Under a spray boom, the water pipes slide freely in their hangers, so one point has to hold them: a brass feed block 32 mm square and 150 mm long. Taking the block's centre as datum, the underside of the 60.3 mm stainless boom tube is 41.85 mm straight above. The block has one M6 thread in the middle of its rear face, 12 mm deep. Hose elbows sit on the same face, with their bodies starting 25 mm to either side of the thread. The block must come off for service. Expect 200 N along the boom while pipe fittings are tightened, and 100 N across it from the hoses. It is always wet. 60 a year.

Only the block's rear face offers a thread, and only the tube above offers support, so the part is an L: one leg down behind the block, one leg under the tube. The upper leg lies against the tube from below and is welded there. One M6 screw through a 6.6 mm hole holds the block. The pipes at both ends keep it from turning.

It is 36 mm wide, which leaves 7 mm to each elbow. The crosswise pull bends the leg behind the block: 100 N x 38 mm on 36 x 4 mm gives 40 MPa, while 2 mm sheet would see 160 MPa. Along the boom that leg works on its 36 mm width, and 200 N gives only about 10 MPa. But the same 200 N twists the upper leg between fold and weld, and this decides the thickness: 200 N x 40 mm on 36 x 4 mm gives about 45 MPa in shear, which counts as 77 MPa in tension, and 304 yields at about 205 MPa. In 2 mm sheet it would count as about 300 MPa, and the lug would stay bent.

It is laser-cut and folded once from 304, which welds to the tube and stands the spray.

CAD program (CadQuery, mm):

```python
"""Feed lug."""

import cadquery as cq

HEAVY_T = 4
BEND_R = {HEAVY_T: 5}
CLEAR = {6: 6.6}
PIPE_Z = 200
BOOM_Z = 272
BOOM_D = 60.3
FEED_W = 32

# fixes the spray line, which slides in its hangers
back, top = FEED_W / 2 + HEAVY_T, BOOM_Z - BOOM_D / 2 - PIPE_Z
bend = BEND_R[HEAVY_T] + HEAVY_T

lug = (
    cq.Workplane("YZ")
    .moveTo(back, -FEED_W / 2)
    .lineTo(back, top - bend)
    .tangentArcPoint((back - bend, top), relative=False)
    .lineTo(-FEED_W / 2, top)
    .lineTo(-FEED_W / 2, top - HEAVY_T)
    .lineTo(back - bend, top - HEAVY_T)
    .tangentArcPoint((back - HEAVY_T, top - bend), relative=False)
    .lineTo(back - HEAVY_T, -FEED_W / 2)
    .close()
    .extrude(18, both=True)
)
lug = lug.cut(cq.Workplane("XZ").circle(CLEAR[6] / 2).extrude(2 * back, both=True))

result = lug
```
